We need the middle section of a small servo motor, 6 N·m rated and 18 N·m peak, that sits inside a robot's hand. It holds the bonded stator and leads its heat away.

Inside, from front to rear: a 3 mm spigot of the front flange, a 2 mm gap, 84 mm of stator and windings, a 2 mm gap, a 34 mm brake, and a 3 mm spigot of the end shield. Stator and spigots are 80 mm across and must be in line.

Four M5 tie bolts run the whole length outside the stator, at (±44, ±19) mm from the axis. Four M6 screws with 10 mm heads hold the front flange on the robot at (±42, ±42) mm, and their key comes from behind, past this part. The hand leaves a 113 mm square opening. 1,200 a year.

The section is the same from end to end, so I extrude it in 6063-T6, which conducts heat well, and saw it to length. The contents add up: 3 + 2 + 84 + 2 + 34 + 3 = 128 mm.

The outside is a 100 mm square. Each corner is cut back to a flute with a 9 mm radius, which lets the M6 heads and their key pass with about 1 mm to spare. Two shallow grooves run along each side.

The tie bolts get their own channels in the extrusion, which saves drilling 128 mm deep. Such channels wander, so they are 6 mm wide and let an M5 bolt lie 0.5 mm off. That leaves 3 mm of wall outside them and almost 5 mm toward the stator.

Only the ends and the bore are machined. The 80 mm bore is cut right through from one end, in one clamping, because stator, flange and shield all take their centre from it. If the part were turned round halfway, the two halves of the bore could be out of line.

The part in FreeCAD (millimetres):

```python
"""Small motor housing.

Z is the motor's axis and points to the front. z = 0 is the front flange's face on the robot, so this part runs from z = -19 back to z = -147.
"""

import math
import FreeCAD as App
import Part
from FreeCAD import Vector

LEAD_IN = 0.5


def four(u, v):
    """The corners of a rectangle."""
    return [(a * u, b * v) for a, b in ((1, 1), (-1, 1), (-1, -1), (1, -1))]


def arcs(corners, level):
    """The corners (u, v, radius) of an outline: the start, middle and end of each one's arc."""
    points = [Vector(c[0], c[1], level) for c in corners]
    found = []
    for k, (p, corner) in enumerate(zip(points, corners)):
        a = (p - points[k - 1]).normalize()
        b = (points[(k + 1) % len(points)] - p).normalize()
        r = corner[2] if len(corner) > 2 else 0
        half = a.getAngle(b) / 2
        reach = r * math.tan(half)
        middle = p + (b - a).normalize() * (r / math.cos(half) - r)
        found.append((p - a * reach, middle, p + b * reach))
    return found


def outline(corners, level=0):
    """The face of an outline with rounded corners, across Z."""
    bends = arcs(corners, level)
    edges = []
    for before, (start, middle, end) in zip(bends[-1:] + bends, bends):
        if (start - before[2]).Length > 1e-6:
            edges.append(Part.LineSegment(before[2], start).toShape())
        if (end - start).Length > 1e-6:
            edges.append(Part.Arc(start, middle, end).toShape())
    return Part.Face(Part.Wire(edges))


width = 100
screw = (6, 25, 42)  # thread, length, distance from the middle
flange = 19
housing = 128
stator = (80, 48, 60)  # outside, bore, stack
tie = (44, 19)
TIE_CHANNEL = 6  # the M5 tie bolts' channels are left as extruded, and may lie 0.5 off


def fluted():
    """The extruded section: a square with a flute at each corner for the key, and two grooves in each side."""
    h, n, g = width / 2, screw[2] - screw[0] - 1, tie[1] - 9
    quarter = [(h, -g - 2), (h - 2, -g), (h, -g + 2), (h, g - 2), (h - 2, g), (h, g + 2), (h, n, 3), (n, n, 9), (n, h, 3)]
    return [(u * c - v * s, u * s + v * c, *r) for c, s in ((1, 0), (0, 1), (-1, 0), (0, -1)) for u, v, *r in quarter]


front, back = -flange, -flange - housing
length = front - back

body = outline(fluted(), back).extrude(Vector(0, 0, length))
bore = Part.makeCylinder(stator[0] / 2, length, Vector(0, 0, back))
channels = [Part.makeCylinder(TIE_CHANNEL / 2, length, Vector(x, y, back)) for x, y in four(*tie)]
body = body.cut([bore] + channels)

# lead-in chamfers at both ends of the stator's bore
mouths = [e for e in body.Edges if isinstance(e.Curve, Part.Circle) and abs(e.Curve.Radius - stator[0] / 2) < 1e-6]
result = body.makeChamfer(LEAD_IN, mouths)
Part.show(result)
```
